An electric actuator raises a mower's cutting deck by pushing on a pair of levers, one on each side of a frame rail. This is the lever outside the rail. Its datum is the pivot axis.

- Pivot: a 15.92 mm pin that also runs in the rail's bushes and must turn freely in them.
- Actuator pin: 9.96 mm, 62 mm from the pivot.
- Cross-bar: 22 mm tube, 105 mm from the pivot on the same line, joined rigidly to this lever and to the one inside the rail.
- The bush's flange, 24 mm across, lies 3 mm inboard of the lever. A washer of 30 mm lies outboard.
- Load at the actuator pin: 1,500 N, square to the lever.
- It swings through 59 degrees, outdoors.
- Make 600 a year.

Three holes in a line call for a flat link, laser cut from 6 mm S235 and welded to the cross-bar. Its outline is a band drawn round the holes: 34 mm across at the bar and 36 at the pivot.

Taken as a beam between pivot and bar, it bends with 1,500 × 62 × 43 / 105 = 38 N m at the actuator pin. The section there, less its 10.2 mm hole, sees about 32 N/mm². The rest of the 6 mm gives the pins width to bear on and the weld something to hold.

The bar's hole is 22.3 mm, so the tube slides in before welding. Welding pulls the levers slightly out of line, and the pivot must still run freely through both bushes. Its 16 mm hole is therefore drilled and reamed in line only once the lever is welded up. Paint follows, with this hole plugged: the pin has only 0.08 mm of play in it, and a coat of 0.06 mm on its wall would take up 0.12.

The model, in build123d:

```python
"""Outer lever. Its pivot's hole is reamed once the lever is welded, in line with the hub on the lever inside the rail, which holds the pin's other end."""

import math
from build123d import *

def sin(degrees):
    return math.sin(math.radians(degrees))


def cos(degrees):
    return math.cos(math.radians(degrees))


def polar(radius, degrees, about=(0, 0)):
    return about[0] + radius * cos(degrees), about[1] + radius * sin(degrees)


FLAT = 6
PIN_R = 62
BAR_R = 105
BAR_D = 22
BUSH = (16, 18, 12, 24)
LINK_PIN = 10
PIN_HOLE = LINK_PIN + 0.2


def tangents(circles):
    """For circles (x, y, r) in anticlockwise order: the angle at which a taut band leaves each for the next."""
    return [math.degrees(math.atan2(b[1] - a[1], b[0] - a[0]) - math.acos((a[2] - b[2]) / math.dist(a[:2], b[:2]))) for a, b in zip(circles, circles[1:] + circles[:1])]


def hull(circles, grow=0):
    """The sketch inside a taut band round circles (x, y, r), taken anticlockwise."""
    circles = [(x, y, r + grow) for x, y, r in circles]
    leaves = tangents(circles)
    with BuildSketch() as sketch:
        with BuildLine():
            for k, (x, y, r) in enumerate(circles):
                start, wrap, following = leaves[k - 1], (leaves[k] - leaves[k - 1]) % 360, circles[(k + 1) % len(circles)]
                ThreePointArc(*(polar(r, start + wrap * f, (x, y)) for f in (0, 0.5, 1)))
                Line(polar(r, leaves[k], (x, y)), polar(following[2], leaves[k], following))
        make_face()
    return sketch.sketch


def discs(d, centres):
    with BuildSketch() as sketch:
        with Locations(*centres):
            Circle(d / 2)
    return sketch.sketch


circles = [(-24, 12, 6), (-24, -12, 6), (BAR_R, 0, 17)]
thickness = FLAT
holes = [(0, BUSH[0]), (PIN_R, PIN_HOLE), (BAR_R, BAR_D + 0.3)]

with BuildPart() as part:
    extrude(Plane.YZ * hull(circles), thickness / 2, both=True)
    for y, d in holes:
        extrude(Plane.YZ * discs(d, [(y, 0)]), thickness, both=True, mode=Mode.SUBTRACT)

result = part.part
```
